Design the four keys for a hand-held laboratory pipette. They lie between the circuit board and the housing's face, and must keep wiping liquid off the board.

Positions are from the middle of the key group, heights from the board.

- Housing face: inner side at 4.9 mm, outer side at 6.5 mm.
- Snap domes: 5 mm across, 4.6 mm above and below the middle and 8.6 mm to each side. Their taped tops are at 0.28 mm. They snap at 2.1 N and go flat after 0.18 mm.
- Openings: two arrows, 9.1 mm wide, from 0.8 to 10.2 mm up and down; two half-moons, 14.2 mm long, from 5.8 to 11.6 mm to each side.
- Two screw bosses, 4.5 mm across, 11.2 mm below the middle and 6.2 mm to each side.
- Board: 27.6 mm wide.

A press may take 4 N at most. Expect 15 to 40 °C and 70% ethanol. Yearly need: 10,000.

Four separate keys would leave four gaps to seal, so one silicone mat carries them all. It is compression moulded. Silicone stands ethanol and is soft enough to serve as its own hinge.

A 1 mm rim stands on the board. The bead on top of it is 0.25 mm higher than the room under the housing, so screwing the board to the housing squeezes it into a seal. Inside the rim the mat is a 0.6 mm web, which lets each key sink.

Under each key a plunger 3.6 mm across carries the force without folding. It ends in a 45° cone with a 1.2 mm tip, which presses the dome in its middle. The tip is moulded 0.25 mm clear of the tape, so a key at rest does not load its dome. Gap and dome together need 0.25 + 0.18 = 0.43 mm. The silicone gives too: at 70 Shore A, with a modulus of about 5.5 MPa, 3.4 N shortens the cone by about 0.22 mm and the plunger above it by 0.18 mm, together 0.4 mm. The keys stand 1.4 mm proud, so a fully pressed key is still 1.4 - 0.43 - 0.4 = about 0.6 mm above the face. The full press is estimated at 3.4 N and is to be tested.

The part in CadQuery (millimetres):

```python
"""Key mat."""

from math import radians, tan
import cadquery as cq

WALL = 1.6
BOSS = 4.4
KEYS_X, KEY_HIGH, KEY_WEB = 19.8, 1.4, 0.6
KEY_SPOTS = {"up": (-4.6, 0), "down": (4.6, 0), "menu": (0, -8.6), "enter": (0, 8.6)}
DOME_T = 0.05
DOME_RISE = 0.18
DOT_T = 0.05
DOME_HIGH = DOME_RISE + DOME_T
PLUNGER_D, PLUNGER_TIP, PLUNGER_GAP = 3.6, 1.2, 0.25
MAIN_TOP = -6.5
MAIN_WIDE = 27.6
MAIN_SCREWS = [(x, side * y) for x, y in ((-35, 10.2), (4.8, 10.2), (31, 6.2)) for side in (-1, 1)]
MAT = (24.4, MAIN_WIDE, 9)
MAT_RIM = 1
MAT_BEAD = (0.5, 0.25)


def plan(inset, z, deep):
    """The mat's outline, clear of the screw bosses, drawn in by inset and extruded up from z."""
    wide, long, r = MAT
    bosses = (
        cq.Workplane("XY", origin=(0, 0, z))
        .pushPoints([(x - KEYS_X, y) for x, y in MAIN_SCREWS[-2:]])
        .circle(BOSS / 2 + 0.4 + inset)
        .extrude(deep)
    )
    return (
        cq.Workplane("XY", origin=(0, 0, z))
        .rect(wide - 2 * inset, long - 2 * inset)
        .extrude(deep)
        .edges("|Z")
        .fillet(r - inset)
        .cut(bosses)
    )


def key_shape(kind, grow, z):
    """An arrow key or a half-moon key, grown all round."""
    g = grow
    sides = {"arrow": [(1.2 - g, -4.4 - g), (1 - g, 0), (1.2 - g, 4.4 + g), (6.2 + g / 2, 3.4 + 0.9 * g), (10.4 + 1.3 * g, 0), (6.2 + g / 2, -3.4 - 0.9 * g)],
             "moon": [(-7.8 - 1.4 * g, 6.8 - 0.8 * g), (0, 6 - g), (7.8 + 1.4 * g, 6.8 - 0.8 * g), (0, 11.4 + g)]}[kind]
    key = cq.Workplane("XY", origin=(0, 0, z)).moveTo(*sides[0])
    for k in range(0, len(sides), 2):
        key = key.threePointArc(*(sides * 2)[k + 1:k + 3])
    wire = key.close().val()
    return wire.fillet2D(1.2 + g, wire.Vertices())


def keys(*levels):
    """The four keys, lofted through levels (grow, z)."""
    pair = [cq.Workplane(obj=cq.Solid.makeLoft([key_shape(kind, *level) for level in levels], True)) for kind in ("arrow", "moon")]
    return pair + [key.rotate((0, 0, 0), (0, 0, 1), 180) for key in pair]


high, top = -MAIN_TOP - WALL, KEY_HIGH - MAIN_TOP

# A thin web on a rim that stands on the board; the rim's bead is squeezed against the housing
mat = (
    plan(0, 0, high + MAT_BEAD[1])
    .cut(plan(MAT_RIM, 0, high - KEY_WEB))
    .cut(plan(MAT_BEAD[0], high, MAT_BEAD[1]))
)

# Stout plungers, whose tips press the domes in the middle
tip = DOME_HIGH + DOT_T + PLUNGER_GAP
shoulder = tip + (PLUNGER_D - PLUNGER_TIP) / 2
root = PLUNGER_D / 2 + (high - shoulder) * tan(radians(3))
plunger = (
    cq.Workplane("XZ")
    .polyline([(0, tip), (PLUNGER_TIP / 2, tip), (PLUNGER_D / 2, shoulder), (root, high), (0, high)])
    .close()
    .revolve(360, (0, 0), (0, 1))
)
for x, y in KEY_SPOTS.values():
    mat = mat.union(plunger.translate((x, y, 0)))

for key in keys((0, high), (-0.1, top - 0.6), (-0.3, top - 0.15), (-0.7, top)):
    mat = mat.union(key)

arrow = (
    cq.Workplane("XY", origin=(KEY_SPOTS["down"][0], 0, top))
    .polyline([(-1.6, -2), (2.8, 0), (-1.6, 2)])
    .close()
    .extrude(0.25)
)
mat = mat.union(arrow).union(arrow.rotate((0, 0, 0), (0, 0, 1), 180))

result = mat
```
